The deck closes the hull of a small tracked vehicle, carries a 50 kg payload and the electrics, and lifts off for service; 120 a year, dry and dusty use. With x rearward from the middle of the hull's front edge and y to the left, in mm, the hull is 629 long and 340 wide and supports it beyond y ±140, along the front edge, on a rib at x 385 and on the rear wall at x 585, with M6 threads at x 18, 194, 370, 546, y ±152. Threads are needed for the payload (M6: x 39, 356, y 0, ±58), box (M5: x 396, 615, y ±124; M4: x 376, y ±70; x 611, y ±38), drivers (M4: x 528, 594, y −100, −44, −28, 100), contactor and fuse (M4: x 496, y 29, 83; x 458, y 17, 89) and board (M3: x 445, 507, y −103, −9), and 28 mm connectors stand at x 412, y −82, −14, 34, 82.

One flat sheet does all this, as long as the payload doesn't bend it. I take 3.04 mm 6061-T6. Each payload row carries 245 N across the 280 mm between the supports. If a strip only 100 mm wide took it, less the 8.7 mm hole in its middle, the stress would be 245 × 280 / 4 / 141 = 122 MPa, against a yield of about 275. The front edge and the rib lie near the rows and share the load.

The sheet is too thin for strong threads, so payload, box and units get clinch nuts from below, and the board gets clinch standoffs. Their holes are 8.7 mm for M6, 6.4 for M5, 5.4 for M4 and 4.2 for M3. The eight deck screws pass through 6.6 mm holes and the connectors through 28.3 mm ones.

All 42 holes and the outline are cut by laser in one setting, which keeps the patterns true to each other. The deck is 339.4 mm wide, 0.3 mm inside the hull on each side, with 3 mm corners. Hands lift it by its outer edges, which the laser leaves sharp, so these are chamfered 0.3 mm, above and below, after cutting.

The part in build123d (millimetres):

```python
"""Deck. The origin lies 346 mm behind the hull's front edge and X runs forward, so the brief's x is 346 - X; Y is the same. The underside is at z = 0."""

from build123d import *

SIDES = (1, -1)  # left, right
SHEET = 3.04
EDGE_BREAK = 0.3  # chamfer of the outer edges, by which hands lift the deck
CLEAR = {3: 3.4, 4: 4.5, 5: 5.5, 6: 6.6, 8: 9, 10: 11}  # clearance holes
CLINCH = {3: (4.2, 6.3, 1.5), 4: (5.4, 7.9, 2), 5: (6.4, 8.7, 2), 6: (8.7, 11, 4), 8: (10.5, 12.7, 5.5)}  # hole, body, height
HULL_Y = 170  # outside of the hull's walls
HULL_FRONT = 346
DECK_REAR = -283
DECK_SCREW_Y, DECK_SCREW_X = 152, (-200, -24, 152, 328)
DECK_SCREWS = [(x, side * DECK_SCREW_Y) for side in SIDES for x in DECK_SCREW_X]
PAYLOAD_X, PAYLOAD_PITCH = (307, -10), 58  # M6 in clinch nuts; the second row lies close to the box
PAYLOAD_HOLES = [(x, PAYLOAD_PITCH * k) for x in PAYLOAD_X for k in (-1, 0, 1)]
CONNECTOR_X = -66
CONNECTOR_HOLE = 28.3
MOTOR_LEAD_Y = 82
CONNECTOR_Y = {"left": -MOTOR_LEAD_Y, "right": MOTOR_LEAD_Y, "flipper": -14, "battery": 34}
CONNECTORS = [(CONNECTOR_X, y) for y in CONNECTOR_Y.values()]
BOX_X = -159.5
BOX_L = 235
BOX_W = 226
BOX_SCREWS = [(x, side * (BOX_W / 2 + 11)) for side in SIDES for x in (8 - BOX_L / 2, BOX_L / 2 - 8)]
PANEL_FOOT_X, PANEL_FOOT_Y = 12, {1: 70, -1: 38}  # its screws, on the front and rear panel
TRACK_DRIVER_AT, TRACK_DRIVER, SWING_DRIVER_AT, SWING_DRIVER = (-215, 36), (80, 140, 36), (-215, -72), (80, 68, 30)
CONTACTOR_AT = (-150, 56)
CONTACTOR_EAR = 27
FUSE_AT = (-112, 53)
FUSE_EAR = 36
BOARD_AT = (-130, -56)
BOARD_HOLES = [(x, y) for x in (-31, 31) for y in (-47, 47)]


def driver_holes(size):
    return [(x, y) for x in (7 - size[0] / 2, size[0] / 2 - 7) for y in (6 - size[1] / 2, size[1] / 2 - 6)]


UNIT_SCREWS = [(at[0] + x, at[1] + y) for at, holes in ((TRACK_DRIVER_AT, driver_holes(TRACK_DRIVER)), (SWING_DRIVER_AT, driver_holes(SWING_DRIVER)),
               (CONTACTOR_AT, [(0, -CONTACTOR_EAR), (0, CONTACTOR_EAR)]), (FUSE_AT, [(0, -FUSE_EAR), (0, FUSE_EAR)])) for x, y in holes]
BOARD_SCREWS = [(BOARD_AT[0] + x, BOARD_AT[1] + y) for x, y in BOARD_HOLES]
FOOT_SCREWS = [(BOX_X + x, y) for x, y in BOX_SCREWS]
PANEL_FOOT_SCREWS = [(BOX_X + way * BOX_L / 2 + PANEL_FOOT_X, side * y) for way, y in PANEL_FOOT_Y.items() for side in SIDES]

with BuildPart() as deck:
    with BuildSketch():
        with Locations(((HULL_FRONT + DECK_REAR) / 2, 0)):
            RectangleRounded(HULL_FRONT - DECK_REAR, 2 * HULL_Y - 0.6, 3)
        for d, places in ((CLEAR[6], DECK_SCREWS), (CLINCH[6][0], PAYLOAD_HOLES), (CONNECTOR_HOLE, CONNECTORS), (CLINCH[5][0], FOOT_SCREWS), (CLINCH[4][0], UNIT_SCREWS + PANEL_FOOT_SCREWS),
                          (CLINCH[3][0], BOARD_SCREWS)):
            with Locations(*places):
                Circle(d / 2, mode=Mode.SUBTRACT)
    extrude(amount=SHEET)
    chamfer([edge for face in deck.faces().filter_by(Axis.Z) for edge in face.outer_wire().edges()], EDGE_BREAK)

result = deck.part
```
